Design the driven gear that turns an arm mast on a mobile robot. It swivels ±47° at 20°/s, greased but unenclosed, indoors.

Heights are from the gearmotor's underside, up positive.

- Pinion: 14 teeth, module 1.25, 20°, shifted out by 0.4 module, hardened. Its axis is 45 mm from the mast's, and its teeth run from −11 to −1 mm.
- The gearmotor's case overhangs the gear and begins 29 mm from the mast's axis.
- Spindle: 25 mm; the gear slides up onto it from below. The spindle's 4 mm wide, 12 mm long key is centred at +3.5 mm, with its outer face 15 mm from the axis. Opposite, at +4.5 mm, is a flat for an M4 set screw.
- Torque: 31 N m rated, 42 peak.
- Low mass is wanted. Four a year.

Centres of 45 mm and a 14-tooth pinion leave 58 teeth, shifted in by 0.4 module to match.

At 42 N m the teeth carry 42 / 0.03625 = 1,160 N. A face 8 mm wide sees about 290 MPa at the root, with a form factor of 0.4. The gear is 42CrMo4, hobbed, with its teeth hardened; the bore is ground afterwards to 25.04 mm.

The teeth lie under the gearmotor with 1 mm to spare. The hub, 35 mm across, rises 11 mm beside the case, where the key and the set screw are. The bore is 13 mm long and covers the key.

To save mass the lower face is recessed 6 mm deep and 61 mm across. That leaves a 2 mm web with ten 11 mm holes. Between them 82 mm² remains, which sees 21 MPa at peak torque.

CAD program (CadQuery, mm):

```python
"""Swivel gear. Its lower face is at z = 0, 9 mm below the gearmotor's underside; the keyway is on +x."""

import math
import cadquery as cq

lead_in = 0.5
c = 0.3
running = 0.04  # added to the bore's diameter
slot_play = 0.2
swivel_bearing = (25, 37, 7, 28.6)  # 6805
spindle_d = swivel_bearing[0]
key_w = 4
key_depth = 1.5
swivel_module = 1.25
swivel_teeth = 58
swivel_gear_t = 8
swivel_hub_d = 35
swivel_hub_l = 11
swivel_recess = (61, 6)
backlash, shift = 0.08, 0.4  # spur pinions are shifted out by this many modules, and their gears in
shoulder_r = 0.5


def polar(r, angle):
    return r * math.cos(math.radians(angle)), r * math.sin(math.radians(angle))


def gap_flank(module, teeth, play, addendum, shifted=0):
    """Radius and half angle (degrees) of a gap between 20 degree involute teeth, from the root to the tip."""
    pressure, pitch_r = math.radians(20), module * teeth / 2
    base_r, root_r = pitch_r * math.cos(pressure), pitch_r - (1.25 - shifted) * module
    gap = (math.pi / 2 - 2 * shifted * math.tan(pressure)) * module + play

    def half_gap(r):
        roll = math.acos(min(base_r / r, 1))
        return math.degrees(gap / (2 * pitch_r) + math.tan(roll) - roll - math.tan(pressure) + pressure)

    start, end = max(base_r, root_r + 0.2 * module), pitch_r + (addendum + shifted) * module
    return [(r, half_gap(r)) for r in (root_r, start, (start + end) / 2, end)]


def toothed_ring(module, teeth, bore, face):
    """The rim of a spur gear, with a tooth on +x."""
    flank, pitch = gap_flank(module, teeth, backlash, 1, -shift), 360 / teeth
    ring = cq.Workplane("XY")
    for k in range(teeth):
        falling, rising = [[polar(r, (k + 0.5) * pitch + side * half) for r, half in flank] for side in (-1, 1)]
        ring = ring.lineTo(*falling[3]) if k else ring.moveTo(*falling[3])
        ring = (
            ring.threePointArc(falling[2], falling[1])
            .lineTo(*falling[0])
            .lineTo(*rising[0])
            .lineTo(*rising[1])
            .threePointArc(rising[2], rising[3])
        )
    return ring.close().circle(bore / 2).extrude(face)


swivel_screw_z = swivel_gear_t + swivel_hub_l / 2
key_floor = spindle_d / 2 - key_depth
keyway_top = key_floor + key_w + slot_play

swivel_gear_bore = spindle_d + running  # it slides up the spindle from below
bore_r, hub_r = swivel_gear_bore / 2, swivel_hub_d / 2
recess_r, recess_z = swivel_recess[0] / 2, swivel_recess[1]
top = swivel_gear_t + swivel_hub_l
tip_r = swivel_module * (swivel_teeth / 2 + 1 - shift)
core = tip_r - 2.25 * swivel_module - 0.1

# A turned blank with its first face turned hollow
blank = (
    cq.Workplane("XZ")
    .moveTo(bore_r, recess_z + lead_in)
    .lineTo(bore_r + lead_in, recess_z)
    .lineTo(recess_r - shoulder_r, recess_z)
    .tangentArcPoint((shoulder_r, -shoulder_r))
    .lineTo(recess_r, c)
    .lineTo(recess_r + c, 0)
    .lineTo(core, 0)
    .lineTo(core, swivel_gear_t)
    .lineTo(hub_r + shoulder_r, swivel_gear_t)
    .tangentArcPoint((-shoulder_r, shoulder_r))
    .lineTo(hub_r, top - lead_in)
    .lineTo(hub_r - lead_in, top)
    .lineTo(bore_r + lead_in, top)
    .lineTo(bore_r, top - lead_in)
    .close()
    .revolve(360, (0, 0, 0), (0, 1, 0))
)

web_holes = (
    cq.Workplane("XY", origin=(0, 0, recess_z))
    .polarArray(24, 18, 360, 10)
    .circle(11 / 2)
    .extrude(swivel_gear_t - recess_z)
)
screw_hole = (
    cq.Workplane("YZ", origin=(-hub_r, 0, swivel_screw_z))
    .circle(4 / 2)
    .extrude((swivel_hub_d - spindle_d) / 2 + 1)
)
keyway = cq.Workplane("XY").box(keyway_top, key_w, top, centered=(False, True, False))

result = (
    blank.cut(web_holes)
    .cut(screw_hole)
    .union(toothed_ring(swivel_module, swivel_teeth, 2 * core - 0.1, swivel_gear_t))
    .cut(keyway)
)
```
